On a 16 mm air piston, a bonded ring magnet (15 mm outside, 8 mm bore, 3 mm thick) sits loose on a 7.9 mm spigot that is 3.15 mm long, with a guide ring trapped behind it. We need the piece that keeps them there, 4,000 a year. It lies between the spigot's end and the shoulder of a 5.98 mm piston rod, whose 3.97 mm pilot passes through it, and it carries the piston's push of 201 N at 10 bar into the rod. Outside switches read the magnet through the cylinder wall. The piece travels in the bore and must never touch it.

A plain disc does this, turned from 6061-T6 bar. Aluminium leaves the magnet's field as it is. The ring is magnetised along its axis, so a plain steel disc would lie on one pole, bend the field and shift the points at which the switches respond.

At 15.5 mm it covers the whole 15 mm magnet and stays 0.25 mm clear of the bore. The 4 mm hole centres on the rod's pilot, with a small countersink on the rod's side for the corner of the shoulder. The shoulder bears on a ring from 4.3 to 5.98 mm, so the push gives 201 / 13.6 = 15 MPa, on top of the tightening load.

The disc is 1.5 mm thick and clamps on the spigot, not on the magnet. The spigot is 0.15 mm longer than the magnet, so the brittle ring is held without being squeezed.

The model, in CadQuery:

```python
"""Piston disc."""

import cadquery as cq

EDGE = 0.3  # broken edges and lead-ins
DISC_D, DISC_T, DISC_BORE = 15.5, 1.5, 4

disc = (
    cq.Workplane("XY")
    .circle(DISC_D / 2)
    .extrude(DISC_T)
    .faces("<Z")
    .edges()
    .chamfer(EDGE)
    .faces("<Z")
    .workplane(origin=(0, 0, 0))
    .cskHole(DISC_BORE, DISC_BORE + EDGE, 90)
)

result = disc
```
